Cables run up a welding robot's lower arm in an open channel. Close the channel's middle so that spatter and knocks don't reach them.

The channel is 53 wide between two ribs and 344 long. Two M6 standoffs rise from its floor on the centre line, 218 apart, set evenly about the channel's middle to within a millimetre or so. The ribs stand 6 mm higher than the standoffs' ends, and nothing should stick out noticeably beyond them. Cables come in from outside at both ends, bending over from clamps there, so leave at least 45 mm of the channel open at each end.

Expect hot spatter, and someone pushing or pulling himself up on it: take 150 N in mid-span. It comes off whenever a cable is changed. 150 a year.

A flat strip on the two standoffs does the job, 50 × 236 × 3. The width leaves about 1.3 mm to each rib, enough for paint and a cast wall. The length leaves more than 50 mm of channel open at either end for the cables.

The push sets the thickness. 150 N in the middle of 218 mm gives 8.2 N m. Three millimetres of steel carry that at 109 MPa. Two would see 245 MPa, well over the 140 MPa at which soft sheet may begin to yield.

DC01 sheet is laser-cut, tumbled and powder-coated; plastic would burn through under spatter. With 3 mm of strip in the 6 mm recess, low button heads end practically level with the ribs. The two 6.6 mm holes are the only features besides the rounded corners, so the strip can go on either way round.

CAD program (build123d, mm):

```python
"""Cable strip."""

import math
from collections import namedtuple
from build123d import *

def shifted(spots, by):
    return [(p + by[0], q + by[1]) for p, q in spots]


CENTRE = (0, 0)
PITCH = {3: 0.5, 4: 0.7, 5: 0.8, 6: 1, 8: 1.25, 10: 1.5, 12: 1.75, 14: 2, 25: 1.5, 30: 1.5, 33: 2, 36: 2, 50: 3}
CLEAR = {3: 3.4, 4: 4.5, 5: 5.5, 6: 6.6, 8: 9, 10: 11, 12: 13.5, 14: 15.5, 25: 25.5, 30: 30.5}
STRIP = (50, 236, 3)
STRIP_SPOTS = [(0, 178), (0, 396)]


def point(axis, level, spot=CENTRE):
    p, q = spot
    return Vector({"X": (level, p, q), "Y": (p, level, q), "Z": (p, q, level)}[axis])


def on(axis, level, spot=CENTRE, way=1, turn=0):
    """The place whose z runs along an axis of the part."""
    return Location(Plane(point(axis, level, spot), x_dir=(0, 1, 0) if axis == "X" else (1, 0, 0), z_dir=point(axis, way))) * Rot(0, 0, turn)


def rod(axis, d, start, end, spots=(CENTRE,), mode=Mode.ADD):
    with Locations(*[on(axis, (start + end) / 2, spot) for spot in spots]):
        Cylinder(d / 2, abs(end - start), mode=mode)


Holes = namedtuple("Holes", "kind d axis start end spots through")


def drilled(d, axis, start, end, spots):
    return Holes("drill", d, axis, start, end, spots, True)


def core_size(d, kind="tap"):
    """The drill that goes before a tap or a reamer."""
    return round(d - (PITCH[d] if kind == "tap" else 0.2) + 0.01, 1)


def core_depth(holes):
    return abs(holes.end - holes.start) + (2.5 * PITCH[holes.d] if holes.kind == "tap" else 1)


def cut(*groups):
    for holes in groups:
        rod(holes.axis, holes.d, holes.start, holes.end, holes.spots, Mode.SUBTRACT)
        if holes.kind in ("tap", "ream") and not holes.through:
            floor = holes.start + math.copysign(core_depth(holes), holes.end - holes.start)
            rod(holes.axis, core_size(holes.d, holes.kind), holes.end, floor, holes.spots, Mode.SUBTRACT)


STRIP_Z = (STRIP_SPOTS[0][1] + STRIP_SPOTS[1][1]) / 2
STRIP_HOLES = [drilled(CLEAR[6], "Z", 0, STRIP[2], shifted(STRIP_SPOTS, (0, -STRIP_Z)))]

with BuildPart() as strip:
    with BuildSketch():
        RectangleRounded(STRIP[0], STRIP[1], 3)
    extrude(amount=STRIP[2])
    cut(*STRIP_HOLES)

result = strip.part
```
